A metal-cased network module has to touch its cage electrically on the roof and both sides, each time it is plugged in. Sizes in mm: x from the centreline, y in the direction of insertion, z up.
- The part sits under a lid whose inner face is at z 9.9 and outer face at 10.8, on two 1.4 studs at x ±2.6, y 14.1.
- Lid windows: 2.4 wide, centred at x ±2.45, y 3.7 to 10.2. Behind each, a relief of the same width slopes into the lid's inner face: 0.25 deep at y 10.2, running out at y 12.
- Side windows: z 5.3 to 7.4, same y. The case's inner walls are about 6.04 from the centre there.
- Cage: 14 wide, roof at z 11.2, give or take 0.15.
- Aim for 4 to 9 N a side in a nominal cage, so that plugging in stays easy.
- A transformer lies under the lid's windows; flexing parts must keep as high as they can.
- 200,000 a year, 0 to 70 °C.

One piece can serve all three sides: a band across the lid with a leg down each wall. I stamp it from 0.3 mm 301 stainless spring steel in a progressive die.

The fingers point back towards the module's front. The cage then meets each root first and runs up the arch without snagging. Free, the top arches reach z 11.44, so they still touch a roof at 11.35. The side arches measure 14.7 across against 14.

Slots 1.7 mm long beside the top fingers' roots lengthen and soften them. These roots climb at 8 degrees, which keeps the flexing part above the band and away from the transformer. The legs are bent 88.5 degrees, slightly splayed, so they press on the case's walls and make contact there too. I estimate 4.5 to 5 N a side; that has to be measured in a cage.

The part in CadQuery (millimetres):

```python
"""EMI spring. About the middle of its legs' front edges, top at z = 0."""

from math import copysign, cos, radians, sin
import cadquery as cq

GAP = 0.05
WALL = 0.8
FINGER_T, FINGER_W, FINGER_X = 0.3, 1.9, 2.45
BAND_Y, BAND_L, SLOT_W, SLOT_L = 10.3, 5.5, 0.4, 1.7  # slots lengthen the top fingers
ROOT_SLOPE = 8  # the top fingers climb from their roots, to flex clear of the magnetics
TOP_FINGER = [(0.1, ROOT_SLOPE, 1.2), (2.5, 30, 1.2), (0.32, -68, 3.2), (0.4, 0, 0)]  # root, knee, arch, tip
SIDE_FINGER = [(0.1, 35, 1.2), (0.45, -58, 4), (0.7, 0, 0)]  # root, arch, tip
BAND_BENDS = [(3.95, -88.5, 1.8), (2.45, 0, 0)]  # from the middle; the splayed legs press on the base's walls
STUD_X = 2.6
STUD_Y = 14.1
STUD_D = 1.4


def strip(plane, thickness, start, runs):
    """The edge view of a bent strip; each run is a straight length, then a bend's angle and inside radius."""
    x, y = start
    heading = 0
    stations = [(x, y, heading)]  # ends of the straights, with a point amid each bend
    for length, angle, radius in runs:
        x += length * cos(radians(heading))
        y += length * sin(radians(heading))
        stations.append((x, y, heading))
        if angle:
            r = copysign(radius + thickness / 2, angle)
            cx, cy = x - r * sin(radians(heading)), y + r * cos(radians(heading))
            for h in (heading + angle / 2, heading + angle):
                stations.append((cx + r * sin(radians(h)), cy - r * cos(radians(h)), h))
            x, y, heading = stations[-1]

    left, right = (
        [(x - d * sin(radians(h)), y + d * cos(radians(h))) for x, y, h in stations]
        for d in (thickness / 2, -thickness / 2)
    )
    right.reverse()
    view = cq.Workplane(plane).moveTo(*left[0])
    for edge in (left, right):
        if edge is right:
            view = view.lineTo(*edge[0])
        view = view.lineTo(*edge[1])
        for i in range(2, len(edge), 3):
            view = view.threePointArc(edge[i], edge[i + 1]).lineTo(*edge[i + 2])
    return view.close()


(flat, angle, radius), (leg, _, _) = BAND_BENDS
down = cq.Vector(cos(radians(angle)), 0, sin(radians(angle)))
out = cq.Vector(-sin(radians(angle)), 0, cos(radians(angle)))
side_root = (
    cq.Vector(flat, 0, -FINGER_T - radius)
    + out * (radius + FINGER_T / 2)
    + down * (leg - FINGER_W / 2)
)
top_root = cq.Vector(FINGER_X, SLOT_L, -FINGER_T / 2)

spring = strip(cq.Plane.named("XZ"), FINGER_T, (0, -FINGER_T / 2), BAND_BENDS).extrude(-BAND_L)
spring = spring.cut(
    cq.Workplane("XY", origin=(0, 0, -FINGER_T))
    .box(FINGER_X + FINGER_W / 2 + SLOT_W, SLOT_L, FINGER_T, centered=False)
)

# An arched finger in each window: two on top, one at each side
forward = cq.Vector(0, -1, 0)
for runs, root, rise in ((TOP_FINGER, top_root, cq.Vector(0, 0, 1)), (SIDE_FINGER, side_root, out)):
    plane = cq.Plane(origin=root, xDir=forward, normal=forward.cross(rise))
    spring = spring.union(strip(plane, FINGER_T, (0, 0), runs).extrude(FINGER_W / 2, both=True))

spring = spring.cut(
    cq.Workplane("XY")
    .moveTo(STUD_X, STUD_Y - BAND_Y)
    .circle(STUD_D / 2 + GAP)
    .extrude(-WALL)
)

result = spring.mirror("YZ", union=True)
```
